- A red beacon on top of a toy robot's head, lit from inside by a 3 mm amber lamp.
- Datum: z = 0 is the flat underside of the window plate that carries it, on the beacon's axis.
- The plate is domed, and 2.6 to 3.1 mm thick round an 18.1 mm hole that narrows to 18.0 at the top. The flat underside is 22.6 mm across.
- The lamp stands on the same axis. Its 3.8 mm flange lies from z -2.2 to -1.2, and its dome ends at z 3.0. The beacon has to hold it.
- It is the highest point of the toy and may rise to z 8.
- Load: 133 N straight down on the top, and a child's attempts to pull it out.
- Yearly need: 200,000.

Pulling and pressing ask for different things here. A flange of 20.4 mm under the plate stops the lens from being pulled out through the hole. Pressing drives it the other way, so glue has to hold it: π x 18 x 2.8 is about 160 mm² round the hole, and 133 N puts only 0.8 MPa on that joint.

The material is clear red polycarbonate, which is tough and colours the lamp's light. The lens is a hollow dome with a 1.3 mm wall and a 1.5 mm roof, rising to z 5.9, so about 3 mm shows above the plate. A tube down its middle has a 3.04 mm bore for the lamp and ends at z -1.2, on the lamp's flange, which sets the lamp's height for gluing. All of it draws along the axis, with the parting and gate at the flange, out of sight.

The model, in CadQuery:

```python
"""Crown lens."""

import math

import cadquery as cq

CROWN_D = 18
CROWN_H = 5.9

r, rim_h = CROWN_D / 2, CROWN_H - 1.5

# the dome is level at the axis and ends at the shoulder
dome_x, dome_z = r - 0.8, rim_h + 0.3
drop = CROWN_H - dome_z
dome_r = (dome_x**2 + drop**2) / (2 * drop)
half = math.asin(dome_x / dome_r) / 2

lens = (
    cq.Workplane("XZ")
    .moveTo(0, CROWN_H)
    .threePointArc(
        (dome_r * math.sin(half), CROWN_H - dome_r * (1 - math.cos(half))),
        (dome_x, dome_z),
    )
    .tangentArcPoint((r - 0.04, rim_h - 0.6), relative=False)
    .lineTo(r, 0)
    .lineTo(r + 1.2, 0)
    .lineTo(r + 1.2, -1.2)
    .lineTo(r - 1.3, -1.2)
    .lineTo(r - 1.4, rim_h - 1.2)
    .lineTo(2.8, CROWN_H - 1.5)
    .lineTo(2.7, -1.2)
    .lineTo(1.52, -1.2)  # the middle tube takes a 3 mm lamp
    .lineTo(1.52, CROWN_H - 1.4)
    .lineTo(0, CROWN_H - 1.4)
    .close()
    .revolve(360, (0, 0, 0), (0, 1, 0))
)

result = lens
```
